A driverless sweeper shows messages on an LED text panel in its sloping brow. This part carries the panel, so that the outer skin can come off without it.

Datum: the panel's centre, on the rear faces of two steel ribs; x level, y up the slope.
- The ribs' inner edges are at x ±326. They are flat from there to x ±400, and for 95 mm above and below the centre.
- The panel's body, 564 × 110 mm, points forward. Behind it is a flange of 582 × 150 mm with 4.5 mm holes at x ±250, y ±68.
- The body stands 3.6 mm ahead of the flange. A window pane fixed to the skin lies 1.0 mm ahead of the datum, and the panel must stop just short of it.
- The panel weighs 1.1 kg; allow 5 g of jolting.
- Outdoors, behind the skin. 200 a year.

The frame has to bridge 652 mm between the ribs and set the panel's depth. A flat plate behind the ribs does both. At 3.04 mm thick it puts the panel's face 0.54 mm ahead of the datum, 0.5 mm short of the pane.

I cut it by laser from S235, which welds to the steel ribs. The outside is 680 × 156 mm, so each end laps its rib by about 14 mm for the weld. The opening is 566 × 112 mm and leaves the panel's body 1 mm all round.

Four M4 threads go straight into the plate at ±250, ±68. They have about four turns, enough for 1.1 × 5 × 9.81 = 54 N shared by four screws, and no loose nuts are needed behind the ribs. The strips above and below the opening are 22 mm wide, which leaves room for the threads. The plate is powder coated after welding, with the threads masked.

CAD program (build123d, mm):

```python
"""Display frame."""

from build123d import *

SHEET = 3.04
WINDOW_W = 562
WINDOW_H = 108
RIB_X = 325
UP = (0, 0, 1)
LEFT = (1, 0, 0)
AFT = (0, 1, 0)
HANGING = (Align.CENTER, Align.CENTER, Align.MAX)


def at(point, way=UP, across=None):
    """A place whose z points this way."""
    return Location(Plane(point, x_dir=across or (AFT if abs(Vector(way).normalized().X) > 0.9 else LEFT), z_dir=way))


def raised(places, height):
    return [p * Pos(0, 0, height) for p in places]


def grid(xs, ys, z=0, way=UP):
    return [at((x, y, z), way) for x in xs for y in ys]


def pm(size, middle=0):
    return middle - size, middle + size


def holes(places, d, depth=14):
    """Holes from each place inward, in the piece being built."""
    with Locations(*raised(places, 1)):
        Cylinder(d / 2, depth + 1, align=HANGING, mode=Mode.SUBTRACT)


with BuildPart() as frame:
    with BuildSketch():
        RectangleRounded(2 * RIB_X + 30, WINDOW_H + 48, 6)
        RectangleRounded(WINDOW_W + 4, WINDOW_H + 4, 2, mode=Mode.SUBTRACT)
    extrude(amount=-SHEET)
    holes(grid(pm(250), pm(68)), 4)  # M4

result = frame.part
```
